- Sloping roof panel of an outdoor machine. It carries a control board and its sealed cover on top, and a pump and a valve below.
- Datum: the middle of the roof's ridge; v runs down the slope, x across.
- Two upright supports have their inner faces at x ±221, with M5 bolts at v 85 and 185, 13 mm under the top surface.
- The cover's foam-sealed rim spans x ±210 and v 40 to 316, with ten M4 screws.
- Board: 190 x 110 mm, centred at v 192, on seven M3 posts.
- Pump: four M4 studs, 26 x 68 mm apart, centred at x 35, v 236. Valve: two, 84 mm apart, at v 156.
- Cable entries at v 98: four M16, four M12, the M12 ones including a vent.
- A 54 x 18 mm rating plate goes upright on the front corner at negative x.
- 60 a year.

One flat sheet can seat the cover and carry everything else, so the deck is 2 mm 5052, laser-cut and bent. Five edges fold down and stiffen it. The ridge edge stays plain.

The side flanges lie against the supports at x ±221. They are 22 mm deep, which leaves 9 mm below the bolts' centres. The corner flanges are 30 mm deep, so the 18 mm rating plate lies wholly on flat metal. The front flange is 24 mm. Each flange stops 1.5 mm short of its corners, so that neighbouring bends don't meet.

Board and cover posts and the pump's studs are pressed into the sheet, so none of them needs a nut inside the cover. The holes for the cover's posts and the rating plate are drilled after bending, which keeps them true to the folded shape.

At the front the cover's rim reaches 1 mm over the start of the bend. The sheet has dropped 0.13 mm there, and the foam takes that up.

CAD program (CadQuery, mm):

```python
"""Front deck."""

from math import dist, sqrt
import cadquery as cq

SIDES = (-1, 1)
CLEAR = {3: 3.4, 4: 4.5, 5: 5.5, 6: 6.6, 8: 8.5}
STANDOFF_D = 7.1  # clinch standoffs M4 and M5
DECK_T = 2
DECK_R = 2
RELIEF = 1.5
SADDLE_X = 221
DECK_SIDE = SADDLE_X - DECK_T - DECK_R
FRONT_HALF, FRONT_FLANGES = [(DECK_SIDE, 7), (DECK_SIDE, 207), (118, 315)], (22, 30, 24)
DECK_BOLTS, DECK_BOLT_Z = (85, 185), -13
LABEL_SCREWS = (46, 10)
LABEL_ALONG = 80
LABEL_DOWN = 17
LABEL_PILOT = 2.4
COVER_HALF = [(166, 54), (196, 84), (196, 186), (98, 302)]
COVER_RIM = 14
COVER_R = 25
COVER_SCREWS = 10
BOARD_V = 192
BOARD_HOLES = [*[(x, -49) for x in (-89, -37, 37, 89)], *[(x, 49) for x in (-89, 0, 89)]]
GLAND_V, BIG_GLANDS, SMALL_GLANDS, BREATHER = 98, (-62, -30, 30, 62), (-92, 0, 92), 150
PUMP_X = -35
PUMP_V = 236
PUMP_STUDS = (26, 68)
VALVE_V = 156
VALVE_STUDS = 84


def both_halves(half):
    return [*half, *[(-a, b) for a, b in reversed(half)]]


def inset(points, by):
    """An anticlockwise outline with each side moved inward."""
    lines = []
    for a, b in zip(points, points[1:] + points[:1]):
        n = ((a[1] - b[1]) / dist(a, b), (b[0] - a[0]) / dist(a, b))
        lines.append((*n, n[0] * a[0] + n[1] * a[1] + by))
    return [((c * e - f * b) / (a * e - d * b), (a * f - d * c) / (a * e - d * b)) for (a, b, c), (d, e, f) in zip(lines[-1:] + lines, lines)]


def flanges(half, depths):
    """Each folded edge of a deck: its two ends and its depth. The edge at the ridge stays plain."""
    corners = both_halves(half)
    for a, b, depth in zip(corners, corners[1:], (*depths, *depths[-2::-1])):
        along = (cq.Vector(b) - cq.Vector(a)).normalized()
        yield cq.Vector(a) + along * RELIEF, cq.Vector(b) - along * RELIEF, depth


def label_seat():
    """On the outside of the corner flange at negative x, with y up."""
    a, b, _ = list(flanges(FRONT_HALF, FRONT_FLANGES))[3]
    along = (b - a).normalized()
    outward = cq.Vector(along.y, -along.x, 0)
    origin = a + along * LABEL_ALONG + outward * (DECK_R + DECK_T) - cq.Vector(0, 0, LABEL_DOWN)
    return cq.Plane(origin=origin, xDir=along, normal=outward)


LABEL_HOLES = [(a * LABEL_SCREWS[0] / 2, b * LABEL_SCREWS[1] / 2) for a in SIDES for b in SIDES]


def deck(half, depths, holes, t):
    out = DECK_R + DECK_T
    s = sqrt(0.5)
    sheet = cq.Workplane("XY").polyline(both_halves(half)).close().extrude(-t)
    for d, spots in holes:
        sheet = sheet.pushPoints(spots).hole(d)
    for a, b, depth in flanges(half, depths):
        along = (b - a).normalized()
        flange = (
            cq.Workplane(cq.Plane(origin=b, xDir=cq.Vector(along.y, -along.x, 0), normal=along * -1))
            .moveTo(0, 0)
            .threePointArc((out * s, out * s - out), (out, -out))
            .lineTo(out, -depth)
            .lineTo(out - t, -depth)
            .lineTo(out - t, -out)
            .threePointArc(((out - t) * s, (out - t) * s - out), (0, -t))
            .close()
            .extrude((b - a).Length)
        )
        sheet = sheet.union(flange)
    bolts = (
        cq.Workplane("YZ")
        .pushPoints([(v, DECK_BOLT_Z) for v in DECK_BOLTS])
        .circle(CLEAR[5] / 2)
        .extrude(1.5 * SADDLE_X, both=True)
    )
    return sheet.cut(bolts)


COVER_BASE = both_halves(COVER_HALF)
# half of the bolt line, from the middle of the back edge to the middle of the front edge
BOLT_LINE = cq.Wire.makePolygon(
    [
        (0, COVER_HALF[0][1] - COVER_RIM / 2),
        *inset(COVER_BASE, -COVER_RIM / 2)[: len(COVER_HALF)],
        (0, COVER_HALF[3][1] + COVER_RIM / 2),
    ]
).fillet(COVER_R + COVER_RIM / 2)
COVER_BOLTS = both_halves(
    [p.toTuple()[:2] for p in BOLT_LINE.positions([(k + 0.5) / (COVER_SCREWS // 2) for k in range(COVER_SCREWS // 2)])]
)  # evenly spaced, with one on each side of the front edge's middle
STANDOFFS = [(x, BOARD_V + v) for x, v in BOARD_HOLES]
STUDS = [*[(a * PUMP_STUDS[0] / 2 - PUMP_X, PUMP_V + b * PUMP_STUDS[1] / 2) for a in SIDES for b in SIDES], *[(a * VALVE_STUDS / 2, VALVE_V) for a in SIDES]]
DECK_HOLES = [(STANDOFF_D, COVER_BOLTS), (4.2, STANDOFFS), (4, STUDS), (16.3, [(x, GLAND_V) for x in BIG_GLANDS]), (12.3, [(x, GLAND_V) for x in (*SMALL_GLANDS, BREATHER)])]


def make_front_deck():
    pilots = cq.Workplane(label_seat()).pushPoints(LABEL_HOLES).circle(LABEL_PILOT / 2).extrude(-DECK_T)
    return deck(FRONT_HALF, FRONT_FLANGES, DECK_HOLES, DECK_T).cut(pilots)


result = make_front_deck()
```
